Water at 0.01 MPa must not creep along a cable into our plug. The cable's jacket may measure 6 to 8.5 mm, and one seal has to serve them all.

It sits in a pocket in the gland nut. From the pocket's floor: 11.7 mm across there, 11.8 mm at the mouth, with a 9 mm exit hole in the floor. The tips of a cable clamp, a ring 8.8 mm inside and 9.6 mm outside, stop 4.3 mm above the floor, or up to 5.6 mm with the thickest cable. The installer pushes the cable in from the exit side. Temperatures run from -40 to 125 °C; yearly need is 200,000.

A solid bush that lets 8.5 mm through would have to close 1.25 mm a side on a 6 mm jacket. A folding lip copes with far less force, so the seal is a thin silicone bush with one lip.

The lip is 0.7 mm thick with a 5.4 mm hole, which gives 0.3 mm of interference a side on the thinnest jacket and 1.55 mm on the thickest. It folds inward along the cable. Pressed in, the bush's 10 mm bore shrinks to about 9.4 mm and squeezes the folded lip on an 8.5 mm jacket.

Outside, 12.2 mm is pressed into the pocket and seals there. A rim at the inner end, open to 8.8 mm, gives the clamp's tips something to bear on with thin jackets: nearest the floor, they press the 4.6 mm long seal by 0.3 mm. With the thickest they stop 1 mm clear of it, and its tight fit in the pocket has to hold it.

The mould parts at the end face and behind the lip, so no flash crosses a sealing edge. The thickest jackets can push the seal out, and it then goes onto the cable by hand first.

The part in CadQuery (millimetres):

```python
"""Cable seal. Thin bush, tight in the nut's pocket, whose lip folds along the jacket into the room under the rim. Origin: its outer end"""

import cadquery as cq

BUSH_D = 12.2
BUSH_BORE = 10
BUSH_L = 4.6
BUSH_LIP_D = 5.4
BUSH_LIP_W = 0.7
BUSH_LIP_Z, BUSH_RIM_D, BUSH_RIM_W = 1.1, 8.8, 0.8  # with thin jackets the clamp's tips bear on the rim

bush = (
    cq.Workplane("XZ")
    .moveTo(BUSH_BORE / 2, 0)
    .lineTo(BUSH_D / 2, 0)
    .lineTo(BUSH_D / 2, BUSH_L)
    .lineTo(BUSH_RIM_D / 2, BUSH_L)
    .lineTo(BUSH_RIM_D / 2, BUSH_L - BUSH_RIM_W)
    .lineTo(BUSH_BORE / 2, BUSH_L - BUSH_RIM_W)
    .lineTo(BUSH_BORE / 2, BUSH_LIP_Z + BUSH_LIP_W / 2)
    .lineTo((BUSH_LIP_D + BUSH_LIP_W) / 2, BUSH_LIP_Z + BUSH_LIP_W / 2)
    .threePointArc(
        (BUSH_LIP_D / 2, BUSH_LIP_Z),
        ((BUSH_LIP_D + BUSH_LIP_W) / 2, BUSH_LIP_Z - BUSH_LIP_W / 2),
    )
    .lineTo(BUSH_BORE / 2, BUSH_LIP_Z - BUSH_LIP_W / 2)
    .close()
    .revolve(360, (0, 0, 0), (0, 1, 0))
)

result = bush
```
